Two of these links in series carry a surgical endoscope arm. Each joins two vertical pivots 340 mm apart. Datum: the near axis at the link's underside.

- Near pivot, from below: a 103.8 mm flange, 12 mm thick, with four M6 screws on a 64 mm circle. An 8 mm pin at x = −45 mm stands 5.5 mm above it.
- Far pivot, from above at z = 180 mm: a 99.8 mm spigot with four M5 screws on a 113 mm circle. A 97 mm brake and its encoder hang below it to z = 78 mm.
- Press-in caps of 114 mm, 7 mm deep, close the near top and the far underside.
- A 5 mm harness with plugs runs through, and must be drawn by hand between the pivots.
- A printed hatch, 144 × 76 mm, covers the hand holes on the beam's +y side. Its four M3 screws sit at x = 106 and 234 mm, z = 54 and 114 mm.
- Load: 400 N, with 320 N m in bending or twist.
- 40 a year.

Bending and twist act together, so the link is a closed box between two barrels. Milling it from solid would start with a 28 kg block and couldn't reach the inside. Sand casting in A356 with one core gives the hollow shape, and a simple pattern suits 40 a year.

The barrels are 126 mm across with 8 mm walls. The beam is 72 × 104 mm with 6 mm walls, and flares into both barrels. At 320 N m it sees about 7 MPa, so stiffness and metal flow govern.

Only seats, faces and holes are machined. The far bore stays at 100 mm for 18 mm of depth, which leaves metal for 16 mm deep M5 threads, then widens to 110 mm round the brake. A 14 mm web takes the M6 screws. Two 24 mm side holes let fingers draw the harness through.

The model, in CadQuery:

```python
"""Camera link."""

import math
import cadquery as cq

BARREL, CAST_WALL = 126, 8
CAMERA_LINK_L = 340
BEAM_LOW, BEAM_H, BEAM_W, BEAM_WALL = 32, 104, 72, 6
HATCH, HATCH_FACE, HATCH_HOLES = (98, 242, 46, 122), 39, [(140, 84), (200, 84)]  # on a camera link's side
HATCH_SCREWS = [(x, z) for x in (HATCH[0] + 8, HATCH[1] - 8) for z in (HATCH[2] + 8, HATCH[3] - 8)]
NEAR_H, FAR_H = 160, 180
CAP_SEAT, CAP_DEPTH = 114, 8
PILOT = 100
PIVOT_PCD, HUB_D, HUB_T, HUB_PCD, HUB_WEB, CABLE_WAY = 113, 104, 12, 64, 14, 44
STOP_R = 45
STOP_PIN = 8


def outline(on, points):
    """A wire on a workplane from corners (x, y, radius)."""
    for k, (x, y, radius) in enumerate(points):
        here = cq.Vector(x, y)
        back, ahead = ((cq.Vector(*points[(k + s) % len(points)][:2]) - here).normalized() for s in (-1, 1))
        half = back.getAngle(ahead) / 2
        leg = radius / math.tan(half)
        start, end = here + back * leg, here + ahead * leg
        middle = here + (back + ahead).normalized() * (radius / math.sin(half) - radius)
        on = on.lineTo(start.x, start.y) if k else on.moveTo(start.x, start.y)
        on = on.threePointArc((middle.x, middle.y), (end.x, end.y))
    return on.close().val()


def both(half):
    """The corners of a shape that is symmetric about x = 0, from those of its right half."""
    return half + [(-p[0], *p[1:]) for p in half[::-1] if p[0]]


def inward(points):
    """The unit normal to the left of each side."""
    return [cq.Vector(a[1] - b[1], b[0] - a[0]).normalized() for a, b in zip(points, points[1:] + points[:1])]


def inset(points, by):
    """Anticlockwise corners with their sides moved inward, by one amount a side."""
    normals, out = inward(points), []
    for k, p in enumerate(points):
        m, n, u, v = normals[k - 1], normals[k], by[k - 1], by[k]
        turn = m.x * n.y - m.y * n.x
        out.append((p[0] + (u * n.y - v * m.y) / turn, p[1] + (v * m.x - u * n.x) / turn, p[2] - math.copysign(1, turn) * (u + v) / 2))
    return out


def lofted(rings, wall=0):
    """A smooth body along x through rings (x, corners), or the room inside its even wall."""
    wires = []
    for k, (x, points) in enumerate(rings):
        (x0, before), (x1, after) = rings[max(k - 1, 0)], rings[min(k + 1, len(rings) - 1)]
        middles = [[(cq.Vector(*a[:2]) + cq.Vector(*b[:2])) * 0.5 for a, b in zip(ring, ring[1:] + ring[:1])] for ring in (before, after)]
        slopes = [(q - p).dot(n) / (x1 - x0) for p, q, n in zip(*middles, inward(points))]
        wires.append(outline(cq.Workplane("YZ", origin=(x, 0, 0)), inset(points, [wall * math.hypot(1, s) for s in slopes])))
    return cq.Workplane(obj=cq.Solid.makeLoft(wires))


def beam(length, wall=0):
    """The beam between two barrels: it flares into both, and has draft above and below."""
    rings = []
    for share, flare in ((0, 1), (0.12, 0.4), (0.26, 0.08), (0.5, 0), (0.74, 0.08), (0.88, 0.4), (1, 1)):
        half, low, high = BEAM_W / 2 + 17 * flare, BEAM_LOW - 7 * flare, BEAM_LOW + BEAM_H + 3 * flare
        rings.append((20 + share * (length - 40), both([(0, low, 150), (half, low + 0.04 * half, 16), (half, high - 0.04 * half, 16), (0, high, 150)])))
    return lofted(rings, wall)


def seat(d, depth):
    """The room of a round seat that opens at z = 0 with a 0.5 mm chamfer and goes up."""
    return (
        cq.Workplane("XZ")
        .polyline([(0, 0), (d / 2 + 0.5, 0), (d / 2, 0.5), (d / 2, depth), (0, depth)])
        .close()
        .revolve(360, (0, 0), (0, 1))
    )


length = CAMERA_LINK_L
inner = BARREL - 2 * CAST_WALL
floor = HUB_T + HUB_WEB

link_body = (
    cq.Workplane("XY")
    .circle(BARREL / 2)
    .extrude(NEAR_H)
    .union(cq.Workplane("XY", origin=(length, 0, 0)).circle(BARREL / 2).extrude(FAR_H))
    .union(beam(length))
)

# The room inside
near_room = (
    cq.Workplane("XY", origin=(0, 0, floor))
    .circle(inner / 2)
    .extrude(NEAR_H + 1 - floor)
    .faces("<Z")
    .edges()
    .fillet(5)
    .union(cq.Workplane("XY", origin=(0, 0, -1)).circle(CABLE_WAY / 2).extrude(floor + 2))
)
far_room = (
    cq.Workplane("XZ", origin=(length, 0, 0))
    .polyline([
        (0, -1),
        (inner / 2, -1),
        (inner / 2, FAR_H - 32),
        (PILOT / 2, FAR_H - 18),
        (PILOT / 2, FAR_H + 1),
        (0, FAR_H + 1),
    ])
    .close()
    .revolve(360, (0, 0), (0, 1))
)
link_core = near_room.union(far_room).union(beam(length, BEAM_WALL))

link = link_body.cut(link_core)

# The recess and threads that take a pivot shaft's flange, at z = 0. The stop pin's upper end clocks it.
# A hole at a thread's major diameter is tapped.
hub = cq.Workplane("XY", origin=(0, 0, HUB_T))
link = (
    link.cut(seat(HUB_D, HUB_T))
    .cut(hub.polarArray(HUB_PCD / 2, 45, 360, 4).circle(6 / 2).extrude(HUB_WEB + 1))
    .cut(hub.center(-STOP_R, 0).circle((STOP_PIN + 0.2) / 2).extrude(7))
)

# The hatch's holes, through one side of the beam
side = cq.Workplane("XZ", origin=(0, HATCH_FACE, 0))
link = (
    link.cut(side.pushPoints(HATCH_HOLES).circle(24 / 2).extrude(HATCH_FACE))
    .cut(side.pushPoints(HATCH_SCREWS).circle(3 / 2).extrude(HATCH_FACE))
)

# The far pivot's threads
link = link.cut(
    cq.Workplane("XY", origin=(length, 0, FAR_H - 16))
    .polarArray(PIVOT_PCD / 2, 45, 360, 4)
    .circle(5 / 2)
    .extrude(16)
)

# The cap seats: above the near barrel and below the far one
cap = seat(CAP_SEAT, CAP_DEPTH)
link = (
    link.cut(cap.rotate((0, 0, 0), (1, 0, 0), 180).translate((0, 0, NEAR_H)))
    .cut(cap.translate((length, 0, 0)))
)

result = link
```
